Sliding spring markers run along an engraved rule beside a glass column, and their legs hook round behind the rule. This part holds the rule off the flat panel behind it. The rule is 20 mm wide and 1144 mm long, fixed by five M3 screws on its centre line, at its middle and at 282 and 564 mm to either side. The marker legs reach 2 mm behind the rule's rear face and come in to 9 mm from its centre line; they must slide over the whole length without touching anything but the rule. Loads are finger forces of a few newtons, in a room of up to 85% humidity. Each tester has two rules, so 400 are needed a year.

The legs need depth behind the rule and a free strip along each edge. A plain bar down the middle gives both, and it backs the rule over its whole length, so the rule stays straight between screws.

The bar is 3 mm thick, which leaves 1 mm between the leg tips and the panel. It is 10 mm wide, so its edges lie 5 mm from the centre line and the legs pass with about 4 mm to spare. Its five holes are 3.4 mm for the M3 screws, with 3.3 mm of metal on either side.

It is laser cut from 5052-H32 aluminium sheet. There are no bends, countersinks or threads, because the screws only pass through. The bar is symmetrical and cannot be fitted the wrong way round.

The part in FreeCAD (millimetres):

```python
"""Rule spacer."""

import FreeCAD as App
import Part
from FreeCAD import Vector

M3_CLEAR = 3.4
RULE_L = 1144
RULE_T = 3
SPACER_W = 10
RULE_SCREWS = [282 * k for k in range(-2, 3)]

strip = Part.makeBox(RULE_T, SPACER_W, RULE_L, Vector(0, -SPACER_W / 2, -RULE_L / 2))
holes = [
    Part.makeCylinder(M3_CLEAR / 2, RULE_T + 2, Vector(-1, 0, z), Vector(1, 0, 0))
    for z in RULE_SCREWS
]

result = strip.cut(holes)
Part.show(result)
```
